When a lineman slams a fuse holder shut, its round metal cap snaps between two thin sprung jaws. Something rigid behind them must catch the cap before it overruns, and centre it.

Datum: the front face of the flat copper strap behind the jaws, and the height of the two jaw screws.

- Screws: M4, 13 mm apart, with heads 7 mm across flats. They also clamp the jaws' 0.8 mm thick roots, which lie on the strap from 6 mm below to 6 mm above the screws.
- Cap: 30 mm in diameter, its axis 56.2 mm in front of the strap when closed. It is cylindrical up to 19 mm above the screws. In normal use it must have 1 mm of travel left before it is caught.
- Room: 29 mm wide between the jaws' roots. Farther forward, keep between 8 and 20 mm above the screws: below, a spanner must reach their heads; above, a contact leaf moves.
- Push: 200 N on the holder's ring, which is about 190 N at the cap.
- Outdoors for decades, and struck by the cap; 2,400 a year.

A spanner needs the space straight ahead of the screws, so the stop has to reach over it. It is an angle of 2 mm sheet: one leg under the screw heads, and a shelf 8.5 mm above the screws' centre line, clear of the moving jaws.

The shelf's front edge has a vee notch of 100 degrees. The closed cap has 1 mm to travel before it touches. If it overruns, it lands on both flanks, 9.6 mm either side of the middle, and is centred as well as stopped. The notch is 9 mm deep, just enough to hold those two points within a width of 24 mm. That width also passes between the jaws' roots.

The push runs along the shelf, edge-on, where thin sheet is stiff. It acts 3.5 mm above the jaws that back the upright leg. So 190 N makes 0.67 N·m there, and on 16 mm³ that is 42 MPa, far below yield.

Stainless steel suits a face that is struck, because zinc would wear off. The part is laser-cut and bent once, at a radius of one thickness.

The model, in FreeCAD:

```python
"""Cap stop."""

import FreeCAD as App
import Part
from FreeCAD import Vector
from math import cos, radians, sin

CLEAR = {4: 4.5, 6: 6.6, 8: 9}  # ISO 273, medium
TUBE_X = 303
CAP_D = 30
LEG_X = 242
STRAP_T = 4
STOP_T, STOP_W, STOP_Z, STOP_VEE, STOP_GAP = 2, 24, 9.5, 50, 1  # a vee behind the cap centres it and stops overtravel
JAW_T = 0.8
JAW_W = 12
JAW_SCREW_Y = 6.5
BACK_T = 0.8
JAW_X = LEG_X + BACK_T + STRAP_T
SIDES = -1, 1


def ray(length, angle):
    return Vector(length * cos(radians(angle)), length * sin(radians(angle)), 0)


STOP_ROOT = TUBE_X - JAW_X - STOP_GAP - CAP_D / 2 / sin(radians(STOP_VEE))
STOP_NOTCH = [Vector(0, 0, 0), ray(STOP_W, -STOP_VEE), ray(STOP_W, STOP_VEE)]


def strip(start, corner, end, thick, width, radius):
    """Sheet bent from +z to +x along a centre line, with one inside radius."""
    h = thick / 2
    outer = radius + thick
    y = -width / 2
    cx, cz = corner[0] + h + radius, corner[1] - h - radius  # bend centre

    def bend(r, angle):
        return Vector(cx - r * cos(radians(angle)), y, cz + r * sin(radians(angle)))

    a = Vector(start[0] - h, y, start[1])
    b = Vector(start[0] + h, y, start[1])
    c = Vector(end[0], y, end[1] - h)
    d = Vector(end[0], y, end[1] + h)
    profile = Part.Wire([
        Part.LineSegment(a, bend(outer, 0)).toShape(),
        Part.Arc(bend(outer, 0), bend(outer, 45), bend(outer, 90)).toShape(),
        Part.LineSegment(bend(outer, 90), d).toShape(),
        Part.LineSegment(d, c).toShape(),
        Part.LineSegment(c, bend(radius, 90)).toShape(),
        Part.Arc(bend(radius, 90), bend(radius, 45), bend(radius, 0)).toShape(),
        Part.LineSegment(bend(radius, 0), b).toShape(),
        Part.LineSegment(b, a).toShape(),
    ])
    return Part.Face(profile).extrude(Vector(0, width, 0))


STOP_PATH = [(JAW_T + STOP_T / 2, -JAW_W / 2), (JAW_T + STOP_T / 2, STOP_Z), (STOP_ROOT + 9, STOP_Z)]

stop = strip(*STOP_PATH, STOP_T, STOP_W, STOP_T)

notch = Part.Face(Part.makePolygon(STOP_NOTCH + STOP_NOTCH[:1])).extrude(Vector(0, 0, 2 * STOP_T))
notch.translate(Vector(STOP_ROOT, 0, STOP_Z - STOP_T))
stop = stop.cut(notch)

for s in SIDES:
    stop = stop.cut(Part.makeCylinder(CLEAR[4] / 2, STOP_T, Vector(JAW_T, s * JAW_SCREW_Y, 0), Vector(1, 0, 0)))

result = stop.removeSplitter()
Part.show(result)
```
